A spring-applied motor brake squeezes its friction disc against a fixed plate. Design the plate; 6,000 are wanted yearly.

Zero is the plate's back, centred on the shaft, and z runs toward the friction face. The disc rubs between 37 and 55 mm diameter, pressed on with 213 N, and the brake holds 3 N m over its two faces. Three spacers, 5 mm across, stand against the same face on a 61 mm circle at 30°, 150° and 270°. M3 countersunk screws, 16 mm long, come through the plate and the spacers into the brake's body. A splined hub of 36 mm turns inside. The surrounding housing is 70.3 mm across. At 90° two leads of 0.9 mm pass at radius 31.

On the other side a circuit board lies 8 mm from the friction face, so nothing may stand out there. The face must be flat, since the air gap is only 0.15 mm.

Steel DC01, blanked and then ground flat, gives a true friction face at low cost. Zinc keeps it from rusting.

The ring is 69.6 mm outside and 38 mm inside, which leaves 1 mm round the turning hub and nearly the whole friction band. At 2.8 mm it is thick enough to sink the M3 heads flush, with about 1 mm of straight hole left under each countersink. The board's side stays smooth.

The plate takes half the torque, 1.5 N m. At the screws' radius that is 1,500 / 30.5 = 49 N over three spacers, which is little.

At 90° a notch 5 mm wide lets the leads through. It ends 29 mm from the axis, 1.5 mm outside the disc, so it takes nothing from the friction face and the leads keep clear of the rubbing edge.

The model, in CadQuery:

```python
"""Brake counterplate. z = 0 is the board's side, where the screws' heads sink in; the friction face is at z = 2.8."""

import math
import cadquery as cq

M3_CLEAR = 3.4
YOKE_OD = 68
BRAKE_LEAD_SLOT = 5
BRAKE_LEAD_FROM = 29
PLATE_OD, PLATE_BORE, PLATE_THICK = 69.6, 38, 2.8
SPACER_CIRCLE = 61
SPACER_ANGLES = (30, 150, 270)
SINK_D = 6.8  # for ISO 10642 M3


def polar(radius, degrees):
    return radius * math.cos(math.radians(degrees)), radius * math.sin(math.radians(degrees))


def on_circle(diameter, angles):
    return [polar(diameter / 2, a) for a in angles]


def notches(width, radius, angles):
    """Notches that run out through the rim; their round inner ends are centred at that radius."""
    cutter = cq.Workplane("XY")
    for a in angles:
        cutter = cutter.union(
            cq.Workplane("XY")
            .center(*polar(radius + YOKE_OD / 8, a))
            .slot2D(YOKE_OD / 4 + width, width, a)
            .extrude(PLATE_THICK)
        )
    return cutter


plate = (
    cq.Workplane("XY")
    .circle(PLATE_OD / 2)
    .circle(PLATE_BORE / 2)
    .extrude(PLATE_THICK)
    .cut(notches(BRAKE_LEAD_SLOT, BRAKE_LEAD_FROM + BRAKE_LEAD_SLOT / 2, [90]))
)

# seen from below, the angles run the other way
plate = (
    plate.faces("<Z")
    .workplane(origin=(0, 0, 0))
    .pushPoints(on_circle(SPACER_CIRCLE, [-a for a in SPACER_ANGLES]))
    .cskHole(M3_CLEAR, SINK_D, 90)
)

result = plate
```
